This float fills the tapering tail of a flooded hull on a vehicle that dives to 1000 m (10.1 MPa). On one of the two hulls it also anchors a tether.

Measured from the flat face of the disc it sits on, along the hull's axis:

- Skin inside radius: 152 mm at the face, 140 mm at 90, 100 mm at 180.
- Two M8 rods parallel to the axis, 45 mm to each side, with 24 mm washers and nuts at the tail end.
- At 80 mm an M8 eye bolt crosses the axis vertically, with its eye centred 148 mm above it. Above and below it runs in a bush with a 16 × 30 mm barrel and a 44 × 3 mm flange, whose outer face lies 116 mm from the axis.
- Tether pull up to 220 N in any direction.
- Lift at least 5 kg in sea water.
- Ten a year, one version for both hulls.

Only syntactic foam keeps its lift at this depth; I take 400 kg/m³ and turn it from a billet. The body is a cylinder of 138 mm radius for 85 mm, then a 334 mm arc down to 96 mm radius at its flat end, 180 mm from the disc. The arc keeps about 3 mm from the skin. With 9.3 litres it lifts 9.3 × 0.625 = 5.8 kg.

Foam is weak under a point load, so the tether must act through the bushes. Each gets a 48 mm counterbore down to 113 mm from the axis, so that its flange lies flat, and a 16 mm hole 31 mm deep for its barrel. A sideways pull of 220 N at the eye loads the upper bush with 220 × 246 / 196 = 276 N, which presses with 276 / (16 × 30) = 0.6 MPa. Between the bushes the hole is 11 mm, clear of the M8 bolt.

The 9 mm rod holes lie to the sides, so they miss the eye bolt.

The model, in build123d:

```python
"""Tail float."""

from functools import cache
from math import sqrt
from build123d import *

CLEAR = {3: 3.4, 4: 4.5, 5: 5.5, 6: 6.6, 8: 9, 16: 16.5}
HULL_R = 155
SEAM_AFT = -395
TAIL_BARREL = 95
TAIL_ARC = 340
FLOAT_R, TURNED_FLOAT_R, FLOAT_ROD = 149, 138, 45
TAIL_FLOAT_L = 180
EYE_X = -570
TAIL_NOTCH = 48
EYE_SEAT, EYE_BORE, EYE_FLANGE, EYE_BUSH, EYE_BUSH_L = 116, 11, (44, 3), 16, 30
X = Vector(1, 0, 0)
Z = Vector(0, 0, 1)
DOWN = (Align.CENTER, Align.CENTER, Align.MAX)
BOTH = (-1, 1)


def seat(point, normal):
    return Plane(origin=point, z_dir=normal).location


def on(normal, *points):
    """Places on a face that looks along normal."""
    return Locations(*[seat(p, normal) for p in points])


def drill(d, depth):
    Cylinder(d / 2, depth, align=DOWN, mode=Mode.SUBTRACT)


def outline(points):
    """A closed outline; a point with a third number is reached by an arc of that radius."""
    with BuildSketch() as sketch:
        with BuildLine():
            for a, b in zip(points, [*points[1:], points[0]]):
                RadiusArc(a[:2], b[:2], b[2]) if len(b) == 3 else Line(a[:2], b[:2])
        make_face()
    return sketch.sketch


def turn(points, mode=Mode.ADD):
    """Revolves a half section of (radius, z) points about z."""
    revolve(Plane.XZ * outline(points), Axis.Z, mode=mode)


def rod_holes(length):
    with on(Z, *[(0, s * FLOAT_ROD, length) for s in BOTH]):
        drill(CLEAR[8], length)


FLOAT_ARC, ARC_CENTRE = TAIL_ARC - HULL_R + FLOAT_R, TAIL_ARC - HULL_R
TAIL_FLOAT = [(TURNED_FLOAT_R, 0), (TURNED_FLOAT_R, sqrt(FLOAT_ARC**2 - (ARC_CENTRE + TURNED_FLOAT_R) ** 2)), (sqrt(FLOAT_ARC**2 - TAIL_FLOAT_L**2) - ARC_CENTRE, TAIL_FLOAT_L, -FLOAT_ARC)]


@cache
def make_tail_float():
    eye, seat_x = SEAM_AFT - TAIL_BARREL - EYE_X, EYE_SEAT - EYE_FLANGE[1]
    with BuildPart() as piece:
        turn([(0, 0), *TAIL_FLOAT, (0, TAIL_FLOAT_L)])
        rod_holes(TAIL_FLOAT_L)
        for side in BOTH:
            with on(X * side, (side * HULL_R, 0, eye)):
                drill(EYE_BORE, HULL_R)
                drill(EYE_BUSH, HULL_R - seat_x + EYE_BUSH_L + 1)
                drill(TAIL_NOTCH, HULL_R - seat_x)
    return piece.part


result = make_tail_float()
```
